Banks of tape reels hang at the sides of a placement machine between upright sheet plates. This part ties one such plate to the machine's deck.

Requirements, with the deck's top and the edge of its notch as datum:
- The deck has one M5 thread, 15 mm deep, 10 mm in from the edge.
- The 2 mm plate stands upright against the notch's edge, and is also screwed to that edge. It has two 4.5 mm holes 18 mm apart, 13 mm above the deck, centred on the M5 thread.
- One plate carries 40 N, acting 98 mm sideways from the M5 thread, in the plane of the plate.
- The reel bank is fitted and removed with hand tools from the plate's side.
- Indoor use, occasional knocks. 1,600 a year.

The plate lies against the deck's edge as well, so this part's face must be flush with that edge. With the M5 hole in the middle of a 20 mm depth, it is. The 5.5 mm hole leaves a little room to line the face up.

The moment is 40 × 98 = 3,920 N mm. If the block takes all of it, each of the two M4 threads sees 3,920 / 18 = 218 N from the moment. Half of the 40 N comes on top, so the one nearer the load sees 238 N. The 32 mm base, held in its middle, needs 3,920 / 16 = 245 N of clamping. One M5 screw gives far more than that.

A piece of 6061 flat bar, 25 mm high, is sawn off, drilled and tapped; no face needs contour milling. The M5 head sinks into a 10 mm counterbore, 5.5 mm deep. The M4 holes are 11 mm deep and pass beside the upright hole with 4.2 mm of metal between them.

CAD program (OpenSCAD, mm):

```openscad
// Cheek block. The origin is on the deck's top, on the axis of the M5 thread; the notch's edge is at y = 10.

$fn = 96;

eps = 0.01;
CLEAR_M5 = 5.5;  // clearance hole
CHEEK_BLOCK = [32, 20, 25];
CHEEK_HOLES = 18;
CHEEK_HOLE_Z = 13;

width = CHEEK_BLOCK[0];
depth = CHEEK_BLOCK[1];
height = CHEEK_BLOCK[2];

// A cylinder on the z axis.
module rod(d, low, high) {
    translate([0, 0, low])
        cylinder(d = d, h = high - low);
}

difference() {
    translate([-width / 2, -depth / 2, 0])
        cube(CHEEK_BLOCK);

    rod(CLEAR_M5, -eps, height + eps);
    rod(10, height - 5.5, height + eps);

    for (x = [-CHEEK_HOLES / 2, CHEEK_HOLES / 2])
        translate([x, depth / 2, CHEEK_HOLE_Z])
            rotate([-90, 0, 0])
                rod(4, -11, eps);
}
```
